The rotor base joins a flooded motor's magnet ring, its shaft and the propeller into one turning unit. Take the propeller's seating face as zero and measure depth toward the motor, in millimetres.
- Magnet ring: 27.5 outside, 25.5 inside, end face at depth 2. It is glued on, and the glue carries the torque.
- Shaft: 4 across, with a 4.08 knurl 4.6 long, flush with the seating face.
- Propeller: floor 2 thick, in a socket 27.6 across that goes over the base and the ring; two M2 x 6 screws 8 off the axis; two 4 mm water holes 8.5 off the axis, square to the screws.
- Bush: flange 9.5 across, face at depth 5.15; it takes the forward thrust.
- Stator windings: from depth 5.5, out to radius 9.8.

It turns at 4,300 rpm with up to 0.15 N m and 20 N. Water flows through to cool the motor, fresh or salt. We use 24,000 a year.

Ring, shaft and thrust face must run true to one another, which makes this a turned part. The spigot, hub and shaft seat are cut in one chucking. Aluminium 6061-T6 takes the M2 threads and the pressed knurl, and anodising protects its open faces in salt water. The knurl cuts through that layer, and there the stainless shaft would corrode the bare aluminium. Press the shaft in with anaerobic retaining compound and set the stainless screws in threadlocker, to keep salt water out of these joints.

A flange 2 mm thick stops the magnet ring, and a 25.46 mm spigot centres it. The body is 4.6 mm deep, so the screws, which reach 4 mm past the propeller's floor, stay inside it. Each screw carries 0.15 N m / (2 x 8 mm) = 9.4 N.

A 9 mm hub stands 0.55 mm proud to meet the bush. On about 48 mm² of contact, 20 N is 0.4 MPa. The rest of the underside stays 0.9 mm off the windings. Two 4 mm holes line up with the propeller's, so air leaves and cooling water passes.

The model, in CadQuery:

```python
"""Rotor base. The propeller's seating face is at z = -9 and the motor lies toward -z, so depth d is at z = -9 - d."""

import cadquery as cq

TUBE_TOP = -14.9
BUSH_T = 0.75
SHAFT_D = 4
RING_OD = 27.5
RING_ID = 25.5
BASE_TOP, BASE_FLANGE, BASE_T, BASE_HUB, PROP_SCREW_R = -9, 2, 4.6, 9, 8
FLUSH_D, FLUSH_R = 4, 8.5  # air leaves the rotor, and cooling water runs through it
SIDES = (1, -1)


def rotor_base_outline():
    """From the hub round the outside to the propeller's seat."""
    r, spigot, step, bottom = RING_OD / 2, RING_ID / 2 - 0.02, BASE_TOP - BASE_FLANGE, BASE_TOP - BASE_T
    return [(BASE_HUB / 2, TUBE_TOP + BUSH_T), (BASE_HUB / 2 + 0.5, bottom), (spigot - 0.4, bottom), (spigot, bottom + 0.4), (spigot, step), (r, step), (r, BASE_TOP - 0.4), (r - 0.4, BASE_TOP)]


hub = TUBE_TOP + BUSH_T
base = (
    cq.Workplane("XZ")
    .polyline([(0, hub), *rotor_base_outline(), (0, BASE_TOP)])
    .close()
    .revolve(360, (0, 0, 0), (0, 1, 0))
    .faces(">Z")
    .workplane(origin=(0, 0, BASE_TOP))
    .hole(SHAFT_D)
    .pushPoints([(s * PROP_SCREW_R, 0) for s in SIDES])
    .hole(2)
    .pushPoints([(0, s * FLUSH_R) for s in SIDES])
    .hole(FLUSH_D)
)

result = base
```
